Each forearm of a toy robot wears a long shield with a cuff, made of a front and a rear half that meet on the forearm's middle plane. This half is the front one on the right arm and, turned round, the rear one on the left: 200,000 a year. Measure from that plane and the elbow axis, and sideways from the middle of the forearm's 16 mm wide elbow knuckle. The forearm is 29.7 mm wide and 33 mm deep at 22 mm below the axis, and 26.2 by 30 mm at 45 mm; it reaches 14 and 12.5 mm outward there. The hand, 56 to 80 mm below the axis, is up to 23 mm deep without its thumb, and reaches about 7 mm outward at its top and 3 mm at its end. The forearm has a 2.64 mm hole 5 mm outward and 25 mm down, and a pad 16.2 mm from the plane, 5.5 mm inward and 31.6 mm down, piloted for a 2 mm screw. The upper arm's knuckle, 13.2 mm across, reaches 16.8 mm outward on the elbow axis, and the forearm turns 80° about it. The shield is the widest point of the toy and takes the knocks.

Made in one piece, the cuff would wrap the arm and need a side core. Parted along the ridge, each half lifts straight out of its mould and goes on from its own side of the arm. The turned part serves the other arm, so two moulds make all four halves.

ABS with 1.5 mm walls takes knocks. The blade is 80 mm long and faceted, and the inside follows the outside, not the arm: it stands 1 to 3 mm off the forearm at the cuff's faces, 4 to 5 mm at the corners between them, and about 10 mm off it under the ridge. Only the rims at the cuff's ends and along the blade's back fit the forearm, with 0.25 mm of room. So a blow on the ridge first bends the hollow blade, and then passes into the arm at these rims, the peg and the screw's boss, not over an area. No sum shows that the ridge, where the halves only butt, stands this: a drop test of moulded toys must, and if the ridge cracks or gapes, the blade needs ribs inside. A notch at the top clears the knuckle.

One screw would let the half swing, so a 2.5 mm peg enters the forearm beside it. The screw's boss is 6 mm across and lands on the pad, and the head sits in a recess, almost flush with the cuff. Sunk louvres and a raised panel give it relief without undercuts.

CAD program (CadQuery, mm):

```python
"""Shield half B."""

import math
import cadquery as cq

SMALL_WALL = 1.5
DRAFT = 1.2
RELIEF = 0.6
PEG_D = 2.5
SMALL_D = 2
POST_D = 5.4
FOREARM = [(-66, -11.3, 7, -11.7, 11.7, 3, 0), (-45, -13.7, 12.5, -15, 15, 3, 0), (-22, -15.7, 14, -16.5, 16.5, 2.8, 0), (-4, -15.2, 13, -12.4, 12.4, 2.6, 0)]
HAND = [(-9.5, 8, -56), (7, 10, -56), (-8, 9.5, -68), (-5.5, 10.5, -76.5), (0, 11.5, -80), (3, 10, -79.5), (6, 10.5, -66)]
BLADE = [(27.5, 0, -8.3), (24.8, 0, -37), (21.4, 0, -51), (11, 0, -76.8), (4, 0, -78.6), (10.5, 0, -15), (17, 0, -4), (22.4, 0, 1),
         (27, -10, -9), (24, -11.5, -37), (20.7, -11.5, -50), (10.7, -9.5, -76), (22.3, -8, 0.6), (17.3, -15, -7), (12.5, -20.3, -15.5), (13, -20.3, -43), (4.8, -13.2, -78)]
CUFF = [(-19, 0, -22.3), (-17.6, 0, -45), (17, 0, -43), (17, 0, -8), (-18.6, -10, -22.8), (-17.2, -10, -44.6), (-14, -19, -25.5), (-13.3, -18.6, -44.2),
        (15, -18.6, -42.4), (13, -19.4, -16), (15.5, -14.5, -9)]
BUCKLE = [(-21, -6, -27), (-21, -6, -39.5), (-17.5, -7.5, -26), (-16.8, -7.5, -40.5)]
CUFF_PANEL = [(9.6, -18.8), (-10.5, -29.3), (-10, -37), (9.4, -35.4)]
SHIELD_SCREW, DUMMY_BOLT = (-5.5, -31.6), (16.6, -43.6)
SHIELD_PEG, SHIELD_PAD, SHIELD_SEAT = (5, -25), 16.2, 18.4
LOUVRES = [-14, -19, -24, -29, -34]


def tan(degrees):
    return math.tan(math.radians(degrees))


def flip(points, i=0):
    return [tuple(-v if k == i else v for k, v in enumerate(p)) for p in points]


def polyhedron(polygons):
    faces = [cq.Face.makeFromWires(cq.Wire.makePolygon(p, close=True)) for p in polygons]
    return cq.Solid.makeSolid(cq.Shell.makeShell(faces))


def facet_planes(corners):
    """The planes of the convex hull of these corners, each as (outward normal, distance from the origin)."""
    points, planes = [cq.Vector(*p) for p in corners], []
    for i, a in enumerate(points):
        for j in range(i + 1, len(points)):
            for c in points[j + 1:]:
                across = (points[j] - a).cross(c - a)
                if across.Length < 1e-6:
                    continue
                across = across.normalized()
                for n in (across, -across):
                    if all(n.dot(p - a) < 1e-7 for p in points) and all((n - m).Length > 1e-6 for m, _ in planes):
                        planes.append((n, n.dot(a)))
    return planes


def facets(corners, inset=0):
    """The faceted block through these corners, with every facet set in by inset."""
    planes, polygons = facet_planes(corners), []
    for n, d in planes:
        on = cq.Plane(origin=n * (d - inset), normal=n)
        outline = [on.toWorldCoords(p) for p in ((-900, -900), (900, -900), (900, 900), (-900, 900))]
        for m, e in planes:
            over, kept = [p.dot(m) - e + inset for p in outline], []
            for p, q, s, t in zip(outline, outline[1:] + outline[:1], over, over[1:] + over[:1]):
                if s < 1e-8:
                    kept.append(p)
                if min(s, t) < -1e-8 and max(s, t) > 1e-8:
                    kept.append(p + (q - p) * (s / (s - t)))
            outline = kept
        outline = [p for p, q in zip(outline, outline[1:] + outline[:1]) if (p - q).Length > 1e-6]
        if len(outline) > 2:
            polygons.append(outline)
    return polyhedron(polygons)


def armour(corners, inset):
    """Facets for the half shell below y = 0: every corner is carried down to the parting with draft."""
    (x0, x1), (z0, z1) = [(min(p[k] for p in corners), max(p[k] for p in corners)) for k in (0, 2)]
    x, z = (x0 + x1) / 2, (z0 + z1) / 2
    apex = 0.35 * min(x1 - x0, z1 - z0) / tan(DRAFT)
    feet = [(x + (p[0] - x) / (1 - abs(p[1]) / apex), 0, z + (p[2] - z) / (1 - abs(p[1]) / apex)) for p in corners]
    own = [p for p in corners if p[1] < 0]
    return facets([*feet, *own, *flip(own, 1)], inset)


def prisms(outlines):
    """Outlines in x and z, carried through the shield's outer face."""
    sketch = cq.Workplane("XZ", origin=(0, -10, 0))
    for outline in outlines:
        sketch = sketch.polyline(outline).close()
    return sketch.extrude(15)


def turned(at, *steps):
    """A body of revolution about a line along y through at; each step is (distance along y, diameter)."""
    profile = [(0, steps[0][0]), *((d / 2, s) for s, d in steps), (0, steps[-1][0])]
    return cq.Workplane("XY", origin=at).polyline(profile).close().revolve(360, (0, 0, 0), (0, 1, 0))


def section(z, x0, x1, y0, y1, n, mid, slope):
    """The outline across Z at z: x0 to x1 wide at depth mid, y0 to y1 deep. n: 2 an ellipse, 3 full. Both halves lean in from mid by slope, the draft."""
    x, half, edges = (x0 + x1) / 2, (x1 - x0) / 2, []
    for deep in (y1 - mid, y0 - mid):
        lean = min(slope * abs(deep), 0.6 * half)
        fine = []
        for k in range(201):
            t = k * math.pi / 200
            rise = abs(math.sin(t)) ** (2 / n) if 0 < k < 200 else 0
            wide = math.copysign(abs(math.cos(t)) ** (2 / n), math.cos(t))
            fine.append(cq.Vector(x + (half - lean * rise) * wide, mid + deep * rise, z))
        run = [0]
        for a, b in zip(fine, fine[1:]):
            run.append(run[-1] + (b - a).Length)
        step, points = run[-1] / 12, [fine[0]]
        for k in range(1, 12):
            s = step * k
            i = max(j for j, r in enumerate(run) if r <= s)
            points.append(fine[i] + (fine[i + 1] - fine[i]) * ((s - run[i]) / (run[i + 1] - run[i])))
        points.append(fine[-1])
        ways = [cq.Vector(-lean, way * deep, 0).normalized() * step for way in (1, -1)]
        edges.append(cq.Edge.makeSpline(points, tangents=ways, parameters=list(range(13)), scale=False))
    return cq.Wire.assembleEdges(edges)


def even(rows, count):
    """Rows at even steps, on curves that pass through the given ones and never overshoot them."""
    steps = [math.hypot(b[0] - a[0], max(abs(v - u) for u, v in zip(a[1:5], b[1:5]))) for a, b in zip(rows, rows[1:])]
    rates = [[(v - u) / h for u, v in zip(a, b)] for a, b, h in zip(rows, rows[1:], steps)]
    slopes = [rates[0], *([2 * p * q / (p + q) if p * q > 0 else 0 for p, q in zip(a, b)] for a, b in zip(rates, rates[1:])), rates[-1]]
    out = []
    for i in range(count):
        s, k = i * sum(steps) / (count - 1), 0
        while k < len(steps) - 1 and s > steps[k]:
            s, k = s - steps[k], k + 1
        t, h = s / steps[k], steps[k]
        out.append([(1 + 2 * t) * (1 - t) ** 2 * a + t * (1 - t) ** 2 * h * p + t * t * (3 - 2 * t) * b + t * t * (t - 1) * h * q
                    for a, b, p, q in zip(rows[k], rows[k + 1], slopes[k], slopes[k + 1])])
    return out


def sculpted(rows, inset):
    """A smooth body through rows that run up z, set in by inset."""
    def slope(rs, k, i):
        a, b = rs[max(k - 1, 0)], rs[min(k + 1, len(rs) - 1)]
        return (b[i] - a[i]) / (b[0] - a[0])

    rows = [(r[0], *(r[i] + inset * math.hypot(1, slope(rows, k, i)) * (1 if i % 2 else -1) for i in range(1, 5)), *r[5:]) for k, r in enumerate(rows)]
    rows = even(rows, 7)
    steep = [min(math.hypot(1, max(abs(slope(rows, k, 1)), abs(slope(rows, k, 2)))), 4) for k in range(len(rows))]
    return cq.Solid.makeLoft([section(*r, tan(1.5) * s) for r, s in zip(rows, steep)])


def shield_form(inset):
    return cq.Workplane(obj=armour(BLADE, inset)).union(cq.Workplane(obj=armour(CUFF, inset)))


# Room for the forearm and the hand, and for the upper arm's outer knuckle.
knuckle = (
    cq.Workplane("YZ", origin=(10, 0, 0))
    .polyline([(0, -8.5), (5.5, -8), (7.6, 3), (-7.6, 3), (-5.5, -8)]).close()
    .extrude(20)
)
fingers = (
    cq.Workplane("XZ", origin=(0, 1, 0))
    .polyline([(2, -72), (8, -72), (11, -60), (2, -60)]).close()
    .extrude(10.5, taper=DRAFT)
)
room = (
    shield_form(SMALL_WALL)
    .union(cq.Workplane(obj=sculpted(FOREARM, -0.25)))
    .union(cq.Workplane(obj=armour(flip(HAND, 1), -0.25)))
    .union(knuckle)
    .union(fingers)
)

# The outer form, with the buckle and a panel that stands proud of the cuff.
shield = (
    shield_form(0)
    .union(cq.Workplane(obj=armour(BUCKLE, 0)))
    .union(shield_form(-0.9).intersect(prisms([CUFF_PANEL])))
)

# Louvres, seams and a dummy bolt, sunk into the face.
core = shield_form(RELIEF)
louvres = [[(14.8, z - 1.6), (18.6, z + 1.6), (18.6, z - 2), (14.8, z - 5.2)] for z in LOUVRES]
seams = [[(22.6, -4), (24.6, -11), (23, -25), (22.3, -25), (23.8, -11), (21.9, -4.3)], [(19.3, -51.5), (10.5, -66), (10, -65.5), (18.8, -51)]]
shield = shield.cut(prisms(louvres + seams).cut(core))

x, z = DUMMY_BOLT
bolt = cq.Workplane("XZ", origin=(x, -10, z))
ring = bolt.circle(4.8 / 2).circle(3.4 / 2).extrude(15)
cross = bolt.rect(2, 0.7).extrude(15).union(bolt.rect(0.7, 2).extrude(15))
shield = shield.cut(ring.cut(core)).cut(cross.cut(core))

# Open the half at the parting and hollow it.
shield = shield.cut(cq.Workplane("XY").box(800, 400, 800, centered=(True, False, True))).cut(room)

# The peg, and the pad with its screw hole.
pad, floor = (SHIELD_SCREW[0], -SHIELD_PAD, SHIELD_SCREW[1]), SHIELD_SEAT - SHIELD_PAD
shield = (
    shield
    .union(turned((SHIELD_PEG[0], -SHIELD_SEAT, SHIELD_PEG[1]), (0, PEG_D), (6.6, PEG_D), (7, PEG_D - 0.6)))
    .union(turned(pad, (0, POST_D + 0.6), (-floor, POST_D + 0.6 + 2 * floor * tan(DRAFT))))
    .cut(turned(pad, (0, SMALL_D + 0.3), (-floor, SMALL_D + 0.3), (-floor, 4.6), (-6, 4.8)))
)

result = shield.mirror("YZ")
```
